- Closes the outer end of the drum that carries a camera's tilt bearing.
- Datum: the camera's middle plane, distances outward along the tilt axis in mm.
- The drum's end face lies at 30.6 and is flat out to 21 across. It has a recess 14 across, down to 29.9.
- A rotating hub ends at 28.2. From its bore comes a camera cable 1 mm thick, which must turn and leave toward the rear.
- The nearest wall beside it is at 33.6, with a lip at 33.0 whose top lies 9 below the axis. The drum sways a little on rubber mounts.
- It carries no load beyond a finger's push. It must come off for repairs.
- The same piece goes on both sides: 300 a year.

With no load and only 3 mm of width to the wall, this can be a thin plastic cover. Sintered PA12 makes its hollow and cable way in one step.

A spigot 13.8 mm across drops into the 14 mm recess and centres the cap. A rim 18 mm across rests on the drum's end. The cap is held by a peelable adhesive, as there is no depth for screws.

It ends at 32.6, which leaves 1.0 mm to the wall for sway, and 0.7 at the lip. The outer wall is 0.8 mm thick, so the cable has 3.6 mm between it and the hub's end to turn in.

A slot 2.4 mm wide runs from the middle out through the rim and lets the 1 mm cable leave to the rear. On the side without a cable it does no harm, so one piece serves both.

The model, in FreeCAD:

```python
"""Drum cap."""

import FreeCAD as App
import Part
from FreeCAD import Vector

GLUE = 0.1
DRUM_END = 30.6
DRUM_CAP_D, DRUM_CAP_X, DRUM_CAP_SEAT = 18, 32.6, 14


def cylinder(radius, start, end):
    return Part.makeCylinder(radius, end - start, Vector(0, 0, start))


def block(x, y, z):
    return Part.makeBox(x[1] - x[0], y[1] - y[0], z[1] - z[0], Vector(x[0], y[0], z[0]))


DRUM_LIP = DRUM_END - 0.7

r, seat_r = DRUM_CAP_D / 2, DRUM_CAP_SEAT / 2 - GLUE

seat = cylinder(seat_r, DRUM_LIP + GLUE, DRUM_END)
rim = cylinder(r, DRUM_END, DRUM_CAP_X - 0.6)
bevel = Part.makeCone(r, r - 0.6, 0.6, Vector(0, 0, DRUM_CAP_X - 0.6))
hollow = cylinder(seat_r - 1, DRUM_LIP, DRUM_CAP_X - 0.8)

part = seat.multiFuse([rim, bevel]).removeSplitter()
part = part.cut(hollow)
part = part.cut(block((0, 10), (-1.2, 1.2), (DRUM_LIP, DRUM_CAP_X - 0.8)))  # way out for the camera's cable

result = part.removeSplitter()
Part.show(result)
```
